The left side member of a frame that carries two pedestals and a car cockpit on a driverless cart. Distances are from its middle, rearward positive. It lies on four pads at ±204 and ±874 mm, and the pedestals' base is level with its top, 50 mm above the pads. At both ends it meets a corner member on a 45° plane that crosses its centre line at ±947 mm, with the rail's inner side the longer. Hand grips need M8 threads in its top at −820, −688, 760 and 892, and a box rack needs them in its outer face at −723.5 and −344.5, 25 mm above the pads. The front pedestal puts up to 1,030 N on it at −713 mm while the cockpit is locked, and the rear one 375 N at +713 mm. It is used indoors, 40 a year.

Square steel tube, 50 by 50 by 4 mm, gives the 50 mm height and flat faces for everything that joins it. It is sawn with mitred ends, 1,944 mm long on the inner side and 1,844 on the outer, so the corner members close the tube.

Strength isn't the limit. With 1,030 N between pads 670 mm apart, the rail bends with 1,030 × 161 × 509/670 = 126 N m. Even at a rivet nut's hole, where the section modulus falls to about 8,300 mm³, that is about 15 MPa.

The 4 mm wall suits the way the threads are made. A wall that thin holds too little M8 thread, so blind rivet nuts go in, and those grip sheet of 3 to 5.5 mm. They need 11 mm holes, four in the top and two in the outer face, each through one wall only. S235 welds readily to the rest of the frame. Powder coating follows after welding, and the nuts go in last.

The part in build123d (millimetres):

```python
"""Left frame rail."""

import math
from build123d import *

SIDES = (-1, 1)
UNDER = (Align.CENTER, Align.CENTER, Align.MAX)
RIVET_HOLE = 11
RIVET_HEAD = 1.5
DECK_TOP = 355
TUBE, TUBE_WALL, FRAME_HALF, FRAME_Y = 50, 4, 255, (225, 2183)
FRAME_MID = sum(FRAME_Y) / 2
FRAME_PAD_T = 12
FRAME_END_T = 5
FRAME_Z = DECK_TOP + FRAME_PAD_T
FRAME_TOP = FRAME_Z + TUBE
BOW_Y = (450, 2030)
BOW_SPAN = 132
RACK_T = 3
RACK_Y = (465, 875)


def seat(x, y, z, way):
    """The face on which a screw bears; way points to its head."""
    return Plane((x, y, z), z_dir=way).location


def seen_from(place, seats):
    return [place.inverse() * s for s in seats]


def holes(seats, d, depth, start=0):
    """Plain holes, from start to depth under each seat."""
    with Locations(*[s * Pos(0, 0, -start) for s in seats]):
        Cylinder(d / 2, depth - start, align=UNDER, mode=Mode.SUBTRACT)


FRAME_RAILS = [Pos(s * (FRAME_HALF - TUBE / 2), FRAME_MID, FRAME_Z + TUBE / 2) for s in SIDES]
BOWS = [Pos(s * (FRAME_HALF - TUBE / 2), y, FRAME_TOP + RIVET_HEAD) for s in SIDES for y in BOW_Y]
BOW_FOOT = 20
BOW_SEATS = [b * Pos(0, s * BOW_SPAN / 2, BOW_FOOT) for b in BOWS for s in SIDES]
CLIP_W = 25
CLIP_T = 10
CLIP_Y = (RACK_Y[0] + RACK_T + CLIP_W / 2, RACK_Y[1] - RACK_T - CLIP_W / 2)
CLIP_SEATS = [seat(s * (FRAME_HALF + RIVET_HEAD + CLIP_T), y, FRAME_Z + TUBE / 2, (s, 0, 0)) for s in SIDES for y in CLIP_Y]
RIVET_NUTS = [s * Pos(0, 0, -grip - RIVET_HEAD) for seats, grip in ((BOW_SEATS, BOW_FOOT), (CLIP_SEATS, CLIP_T)) for s in seats]
TUBE_R = 6
RAIL_HALF = FRAME_MID - FRAME_Y[0] - TUBE / 2 - FRAME_END_T * math.sqrt(2)


def square_tube(half):
    with BuildSketch(Plane.XZ, mode=Mode.PRIVATE) as section:
        RectangleRounded(TUBE, TUBE, TUBE_R)
        RectangleRounded(TUBE - 2 * TUBE_WALL, TUBE - 2 * TUBE_WALL, TUBE_R - TUBE_WALL, mode=Mode.SUBTRACT)
    extrude(section.sketch, amount=half, both=True)


s = -1

k = s > 0
with BuildPart() as rail:
    square_tube(RAIL_HALF + TUBE)
    for end in SIDES:
        split(bisect_by=Plane((0, end * RAIL_HALF, 0), z_dir=(s, end, 0)), keep=Keep.BOTTOM)
    holes(seen_from(FRAME_RAILS[k], [p for p in RIVET_NUTS if s * p.position.X > 0]), RIVET_HOLE, 2 * TUBE_WALL)

result = rail.part
```
